- Lets a hardened steel brake disc slip on a motor shaft before the shock reaches the gear. One lies on each side of the disc.
- Shaft: Ø35, with one flat 16.9 mm from its axis. The washer must turn with the shaft.
- A spring presses the stack together with 500 N, its rim at Ø47.6. The disc should slip at about 4.6 N m.
- The steel disc is 2 mm thick and solid out to Ø58.
- Behind one washer lies a steel hub, behind the other the spring. Both turn with the shaft: the hub by the flat, the spring only by friction, since its inner edge rests on a circlip at Ø35.4.
- Height is scarce: the two washers together may take 1.5 mm.
- It slips rarely, for a few turns of the shaft, but must not seize after years at rest.
- 12,000 a year.

Steel on steel can seize after long rest, so the washer is phosphor bronze. With a friction of about 0.2, two faces give 2 × 0.2 × 500 N × 23 mm = 4.6 N m.

The outside is Ø48, just beyond the spring's rim, so the force enters near the edge where it has the best lever. The mean pressure is 500 / 850 = 0.6 MPa, low enough for little wear.

A thickness of 0.5 mm takes 1 mm of height for the pair. Such thin strip needs no machining. At 12,000 a year a compound die pays, and it cuts bore and rim in one stroke, so they stay concentric and the washer flat.

The Ø35.1 bore has a straight side that meets the shaft's flat with a little play. The hub grips its washer's back by friction about as firmly as the disc drags its face, so there the flat only stops it from creeping round. The spring grips less: it slips on its circlip at 0.2 × 500 N × 17.7 mm = 1.8 N m, while the disc drags with 2.3 N m. There the flat carries the other 0.5 N m. About 4 mm from the flat's middle that is 125 N, or 250 MPa on 1 mm of the 0.5 mm edge, which hard-rolled bronze strip bears.

The model, in CadQuery:

```python
"""Large friction washer. The shaft's flat drives it."""

import cadquery as cq

SHAFT_FLAT = 0.6
FRICTION_WASHER, FRICTION_WIDE = 0.5, 6.5

tail = 35  # shaft diameter
shaft_flat = tail / 2 - SHAFT_FLAT  # from the axis to the flat that drives the encoder's hub

washer = (
    cq.Workplane("XY")
    .circle(tail / 2 + FRICTION_WIDE)
    .circle(tail / 2 + 0.05)
    .extrude(FRICTION_WASHER)
)
flat = (
    cq.Workplane("XY", origin=(shaft_flat + 0.05, 0, 0))
    .box(2, tail / 2, FRICTION_WASHER, centered=(False, True, False))
)

result = washer.union(flat)
```
